- Closes the back of a vehicle's front lamp against wheel spray and holds its circuit board.
- Datum: middle of the lens's flat back, 140 x 38 with 11 mm corners. It has M3 threads at x ±57.
- Board: 126 x 24 x 1.6, lying on the lens, with 3.2 mm holes at x ±57. Its plugged socket needs 12 mm of height behind it, within 100 x 24.
- Gasket: foam frame with the lens's outline, opening 128 x 26, 4.76 thick when free. It seals when squeezed to 3.
- One 4 mm lead leaves to the rear, 4 mm off the long centre line, through a blind grommet made for a 10 mm hole in 1.9 mm sheet.
- Screws are sealed under their heads.
- 200 a year; loads are only those of the screws and the foam.

Two things must come out right when the screws are tightened: the board has to be held, and the foam has to end at 3 mm. I let the board do both. Two pads stand 1.4 mm proud of the cap's rim. With the 1.6 mm board under them, the rim stops exactly 3 mm from the lens.

The pads lie at the ends, and the M3 screws pass through them in 3.4 mm holes. The clamping force therefore runs straight down through pad and board and doesn't bend the cap.

Between the pads a pocket of 100 x 26 gives the plug 14.5 mm behind the board. It leaves a 1.9 mm back wall, which is what the grommet needs, and a 6 mm rim along the sides for the gasket.

Acetal takes up little water, insulates and mills cleanly. At 200 a year I mill it from block in two set-ups, since an injection mould wouldn't pay. The pocket's 5 mm corners let a stout cutter through.

The part in CadQuery (millimetres):

```python
"""Lamp cap. z = 0 is its rim, which stops 3 mm behind the lens's flat back; z runs to the rear."""

import cadquery as cq

CLEAR = {3: 3.4, 4: 4.5, 5: 5.5, 6: 6.6, 8: 8.5, 12: 12.5}  # clearance hole of each screw
LENS_L = 140
LENS_W = 38
LENS_PITCH = 114
BOARD_T = 1.6
LENS_CORNER, LENS_POCKET_R = 11, 5
LAMP_BOARD = (126, 24)
LAMP_CAP_T = 15
LAMP_CAP_POCKET = (100, 26, 13.1)
LAMP_PAD_R = 4
GASKET_T = 3
LAMP_PLUG = (0, 4)
COAX_HOLE = 10

cap = cq.Workplane("XY").rect(LENS_L, LENS_W).extrude(LAMP_CAP_T).edges("|Z").fillet(LENS_CORNER)
pad = cq.Workplane("XY").rect(*LAMP_BOARD).extrude(BOARD_T - GASKET_T).edges("|Z").fillet(LAMP_PAD_R)
pocket = (
    cq.Workplane("XY")
    .workplane(offset=LAMP_CAP_POCKET[2])
    .rect(*LAMP_CAP_POCKET[:2])
    .extrude(-LAMP_CAP_T - GASKET_T)
    .edges("|Z")
    .fillet(LENS_POCKET_R)
)

cap = (
    cap.union(pad)
    .cut(pocket)
    .faces(">Z")
    .workplane(origin=(0, 0, 0))
    .rarray(LENS_PITCH, 1, 2, 1)
    .hole(CLEAR[3])
    .faces(">Z")
    .workplane(origin=(0, 0, 0))
    .pushPoints([(LAMP_PLUG[0], -LAMP_PLUG[1])])
    .hole(COAX_HOLE)
)

result = cap
```
